Several 25 mm tubes of a spray boom are gripped between two halves, and this is the removable half. The other half is 48 mm wide and 18 mm long along the tube, has M4 threads 18 mm either side of the tube's axis, and ends 0.5 mm short of the plane through that axis. The screws available are M4 × 30 cap screws. In the worst place, a hand pulling on a nozzle tilts the tube in its clamp with 11 N m, and so presses it against one end of this half with about 900 N. The tube's wall is as thin as 1 mm, so it must be held without dents or holes. It gets wet with chemicals. Each machine has six, so 1,800 a year.

To grip thin tube without denting it, the cap has to touch it over a wide arc. I mill a block of 6061, 48 × 18 mm, with a trough of 25 mm diameter, the tube's own size.

The cap ends 0.5 mm short of the tube's middle. With the other half that leaves a gap of 1 mm, so the screws always close on the tube and never on the blocks.

Over the tube 6.5 mm of metal remains. Between screws 36 mm apart, 900 N bends it with 900 × 36 / 4 = 8,100 N mm. If only half of its length carries that, it sees about 130 MPa. The screws' own pull comes on top, and as the blocks never meet, all of it goes through the tube. At the full torque of class 10.9 each screw pulls with about 6 kN. On 18 × 1 mm of tube wall that is 330 MPa, and the tube, of 6061 as well, yields at about 276. So the screws are tightened to 1 N m and no more. Each then pulls with about 1,250 N, which is 70 MPa in the tube's wall. Spread over the trough, it bends the cap with 1,250 × (18 − 6.25) = 14,700 N mm, or about 115 MPa over its full length. With the 130 that makes about 245 MPa, under yield but with little to spare. The 4.5 mm holes run straight through, 3.25 mm from the trough, and the screw heads bear on the flat top, 19 mm from the axis. The two outer edges are rounded to 2 mm.

CAD program (CadQuery, mm):

```python
"""Clamp cap."""

import cadquery as cq

CLEAR = {3: 3.4, 4: 4.5, 5: 5.5, 6: 6.6}
BEAM_Z = (193, 209)
ARM_D = 25
ARM_Z = 174
CLAMP_H = BEAM_Z[0] - ARM_Z
CLAMP_SCREW = 18

hole = CLEAR[4]

half = (
    cq.Workplane("XY")
    .box(48, CLAMP_H - 0.5, 18, centered=(True, False, True))
    .translate((0, 0.5, 0))
    .edges("|Z and >Y")
    .fillet(2)
    .cut(cq.Workplane("XY").circle(ARM_D / 2).extrude(9, both=True))
    .faces(">Y")
    .workplane(origin=(0, CLAMP_H, 0))
    .pushPoints([(side * CLAMP_SCREW, 0) for side in (-1, 1)])
    .hole(hole)
)

result = half
```
